This is the face at the end of a robot arm to which users bolt grippers and grinders of up to 10 kg, often changed and often splashed with coolant that must not get into the arm. Outward it must offer ISO 9409-1-50-4-M6: four M6 threads on a 50 mm circle, a 6 mm pin hole on the same circle midway between two of them, a 31.5 mm recess and a 63 mm pilot. Inward it meets the flat end of the arm's housing, an 8 mm floor with a 40 mm centre hole; six M4 × 12 screws come through that floor on a 64 mm circle, and a 4 mm dowel stands 4 mm proud on the same circle, midway between two screws and in line with the pin hole. The wrist's brake can put 70 Nm through the joint, and 200 are needed a year.

Coolant settles the main point: every hole is blind. The M6 threads are 8 mm deep from the front and the M4 threads 5.2 mm deep from the back, so no path leads through the piece. The back is bedded in sealant.

The body is 12 mm thick. A 75 mm collar, 9 mm thick, leaves 3.5 mm of metal outside the M4 threads. The 62.98 mm pilot rises 3 mm above it. A 39.95 mm spigot on the back centres the flange in the housing.

The dowel sets the angle. If it alone took the brake's 70 Nm, it would see 70 / 0.032 = 2.2 kN, or about 175 MPa in shear.

I choose 7075-T6 because the M4 screws have only 4 mm of thread to hold in, and hard anodising because tools are changed often. It is turned from bar, then the recess and holes are milled.

The model, in OpenSCAD:

```openscad
// Tool flange.

$fn = 96;

TOOL_COLLAR_D = 75;
TOOL_COLLAR_T = 9;
TOOL_T = 12;
TOOL_SPIGOT = 40;
TOOL_BOLT_PCD = 64;
TOOL_DOWEL = [4, 12];
PITCH = [[3, 0.5], [4, 0.7], [5, 0.8], [6, 1], [8, 1.25], [16, 1.5], [20, 1]];

TOOL_SPIGOT_H = 3;
TOOL_RIM_D = 62.98;
TOOL_RECESS = [31.5, 6];  // diameter, depth
TOOL_HOLE_PCD = 50;
CHAMFER = 0.5;
eps = 0.5;


module circle_of(pcd, count, z = 0, start = 0) {
    for (k = [0 : count - 1])
        rotate([0, 0, start + 360 * k / count])
            translate([pcd / 2, 0, z])
                children();
}

module from_below() {
    rotate([180, 0, 0]) children();
}

// A blind hole down from z = 0: finished to d, with a narrower drilled end.
module blind_hole(d, depth, drill_d, drill_depth) {
    tip = drill_d / 2 / tan(70);
    rotate_extrude()
        polygon([
            [0, eps],
            [d / 2, eps],
            [d / 2, -depth],
            [drill_d / 2, -depth],
            [drill_d / 2, -drill_depth],
            [0, -drill_depth - tip]
        ]);
}

module tap(d, depth) {
    pitch = lookup(d, PITCH);
    blind_hole(d, depth, d - pitch, depth + 2 * pitch);
}

module ream(d, depth) {
    blind_hole(d, depth, d - 0.2, depth + 0.8);
}

module tool_profile() {
    spigot = (TOOL_SPIGOT - 0.05) / 2;
    collar = TOOL_COLLAR_D / 2;
    rim = TOOL_RIM_D / 2;
    polygon([
        [0, -TOOL_SPIGOT_H],
        [spigot - CHAMFER, -TOOL_SPIGOT_H],
        [spigot, -TOOL_SPIGOT_H + CHAMFER],
        [spigot, 0],
        [collar, 0],
        [collar, TOOL_COLLAR_T - CHAMFER],
        [collar - CHAMFER, TOOL_COLLAR_T],
        [rim, TOOL_COLLAR_T],
        [rim, TOOL_T - CHAMFER],
        [rim - CHAMFER, TOOL_T],
        [0, TOOL_T]
    ]);
}

module recess_profile() {
    bore = TOOL_RECESS[0] / 2;
    floor_z = TOOL_T - TOOL_RECESS[1];
    polygon([
        [-eps, floor_z],
        [bore, floor_z],
        [bore, TOOL_T - CHAMFER],
        [bore + CHAMFER, TOOL_T],
        [bore + CHAMFER, TOOL_T + eps],
        [-eps, TOOL_T + eps]
    ]);
}

difference() {
    rotate_extrude($fn = 192)
        difference() {
            tool_profile();
            recess_profile();
        }

    // Tool holes and pin
    circle_of(TOOL_HOLE_PCD, 4, TOOL_T, 45) tap(6, 8);
    circle_of(TOOL_HOLE_PCD, 1, TOOL_T, 90) ream(6, 7);

    // Bolts and dowel
    circle_of(TOOL_BOLT_PCD, 6) from_below() tap(4, 5.2);
    circle_of(TOOL_BOLT_PCD, 1, 0, 90) from_below() ream(TOOL_DOWEL[0], 5);
}
```
